- Eight of these hold the roof of a small quadcopter's body 35 mm above its deck; that makes 4,000 a year.
- Each takes one M3 screw from above through a 1.5 mm plate and one from below through a 2 mm plate. Both screws are 8 mm long.
- Datum: the part's own axis. The nearest plate edge is 3.5 mm away.
- A printed aerial bracket, 15 mm high at its sleeves, slides down over the two rear standoffs. Its bores are 5.25 mm and lie on the same axes.
- Two camera cheeks between the same plates are 35.05 mm high, accurate to 0.03 mm. The roof must always clamp them, so no standoff may be long enough to lift the roof off them.
- Load: a 165 g battery on the roof, at up to three times gravity, so 5 N shared by the set, plus the pull of the screws each time the roof is opened for repair.
- Dry use, handled by pupils. The aircraft is short of mass in hand.

Length is the size that matters here. It is 35 mm, held to 0.02 mm. The longest standoff is then 35.02 mm and the lowest cheek is 35.02 mm too, so even at the worst limits the roof just reaches the cheeks.

A lathe can hold that length and makes the part from plain rod. Aluminium 6061-T6 is light and takes a thread that survives repeated opening, where a plastic one would wear. The part is anodised black.

The rod is 5 mm in diameter. That leaves 1 mm of wall round the M3 thread and stays 1 mm inside the plate edge. It also passes through the aerial bracket's bores with 0.25 mm of play, so a thicker rod or a 5.5 mm hexagon won't do.

Both ends are threaded 8 mm deep, with the drill going to 9.5 mm. The screws enter by 6.5 mm at the roof and 6 mm at the deck, so neither bottoms before it clamps. 16 mm of solid rod remains in the middle. The end edges have 0.3 mm chamfers.

CAD program (FreeCAD, mm):

```python
"""Body standoff."""

import FreeCAD as App
import Part
from FreeCAD import Vector

M3 = 3
BODY_H = 35
POST_D, POST_CHAMFER = 5, 0.3
POST_TAP, POST_DRILL, TAP_DRILL = 8, 9.5, 2.5
length = BODY_H

pillar = Part.makeCylinder(POST_D / 2, length)
rims = [e for e in pillar.Edges if isinstance(e.Curve, Part.Circle)]
pillar = pillar.makeChamfer(POST_CHAMFER, rims)

for end, inward in (
    (Vector(0, 0, length), Vector(0, 0, -1)),
    (Vector(0, 0, 0), Vector(0, 0, 1)),
):
    pillar = pillar.cut(Part.makeCylinder(M3 / 2, POST_TAP, end, inward))
    pillar = pillar.cut(Part.makeCylinder(TAP_DRILL / 2, POST_DRILL, end, inward))

result = pillar
Part.show(result)
```
